Fitters need to see at a glance whether a robot's last axis stands near its zero, within 10° either way, and this part carries the graduation. It sits on the nose of the wrist housing, a painted cylinder of 70 mm radius that is plain from 84 to 108 mm in front of the tilt axis, but for an 8 mm mastering hole at 94 mm on the side away from the scale. The reducer's fixed rim follows, and the turning tool flange, of 62.5 mm radius, begins at 128 mm. Near either end of its tilt the nose swings in between the fork's cheeks, which stand 76 mm from its axis. There is no load, but paint dust and wash-down reach it, and it must be replaceable when it becomes unreadable. Make 300 a year.

A strip of 1.5 mm aluminium 5052-H32 rolls easily to the nose's 70 mm radius and does not rust when it is washed. It is cut flat with its two holes and engraved before rolling, while it can still lie on a table.

The strip is 14 mm wide, which fits the 24 mm of plain cylinder. It covers 40°. At its outer radius of 71.5 mm one degree is 1.25 mm long, enough to read by eye. Two M3 screws hold it, 15° either side of the middle, so their heads stay outside the 10° that matter. The heads are 3 mm high and reach 74.5 mm from the nose's axis, which leaves 1.5 mm to the fork's cheek. Screws rather than glue let a worn scale be changed without harming the paint.

A blank strip would show nothing, so this one has a line for each degree from −10 to +10, with 0 in the middle: 21 lines, 1.235 mm apart on the flat strip, whose middle layer is rolled to 70.75 mm. They are 0.3 mm wide and 0.2 mm deep, and run back from the edge that faces the tool flange. The 0 is 9 mm long, each fifth degree 6 mm and the others 4 mm, so the strip is read without figures. After rolling, the lines are filled with black paint, to stand out from the bare aluminium.

The scale can't be read until the tool flange has a line too, which is asked of the flange's designer: as wide and deep as these, 10 mm long from the rear edge of its rim, and filled with white paint, because the flange is blackened steel. Seen from the tool, it lies 55° anticlockwise from the hole for the flange's pin, where it faces the 0 when the axis stands at zero.

The model, in FreeCAD:

```python
"""Wrist scale, with a line for each degree from -10 to +10. z runs forward along the nose's axis; z = 0 is the middle of the strip, 100 mm in front of the tilt axis."""

import FreeCAD as App
import Part
from FreeCAD import Vector

CLEARANCE = {3: 3.4, 4: 4.5, 5: 5.5, 6: 6.6, 8: 9, 10: 11, 12: 13.5, 16: 17.5, 20: 22}  # ISO 273, medium


class Scale:
    """A graduated plate, rolled to a radius about z, with its middle on +x; arc and the places of its screws are in degrees."""

    def __init__(self, radius, arc, height, screw_angle, thick=1.5):
        self.radius = radius
        self.arc = arc
        self.height = height
        self.screw_angle = screw_angle
        self.thick = thick


HAND_NOSE = 70
WRIST_SCALE = Scale(HAND_NOSE, 40, 14, 15)
SCALE_LINE = (0.3, 0.2)  # width and depth; engraved on the flat strip, 1.235 apart, and filled with black paint after rolling

ORIGIN = Vector(0, 0, 0)
AXIS = Vector(0, 0, 1)


def clearance_holes(sizes, size, beyond=0):
    """Through holes for screws."""
    holes = []
    for s in (1, -1):
        hole = Part.makeCylinder(CLEARANCE[size] / 2, sizes.thick + 2 * beyond, Vector(sizes.radius - beyond, 0, 0), Vector(1, 0, 0))
        holes.append(hole.rotated(ORIGIN, AXIS, s * sizes.screw_angle))
    return holes


sizes = WRIST_SCALE

corners = [Vector(sizes.radius + u * sizes.thick, 0, v * sizes.height / 2) for u, v in [(0, -1), (1, -1), (1, 1), (0, 1)]]
section = Part.Face(Part.makePolygon(corners + corners[:1]))
strip = section.rotated(ORIGIN, AXIS, -sizes.arc / 2).revolve(ORIGIN, AXIS, sizes.arc)
strip = strip.cut(clearance_holes(sizes, 3, beyond=1))

width, depth = SCALE_LINE
lines = []
for degree in range(-10, 11):  # from the front edge, which faces the tool flange
    length = 9 if degree == 0 else 6 if degree % 5 == 0 else 4
    line = Part.makeBox(1, width, length + 1, Vector(sizes.radius + sizes.thick - depth, -width / 2, sizes.height / 2 - length))
    lines.append(line.rotated(ORIGIN, AXIS, degree))
strip = strip.cut(lines)

result = strip
Part.show(result)
```
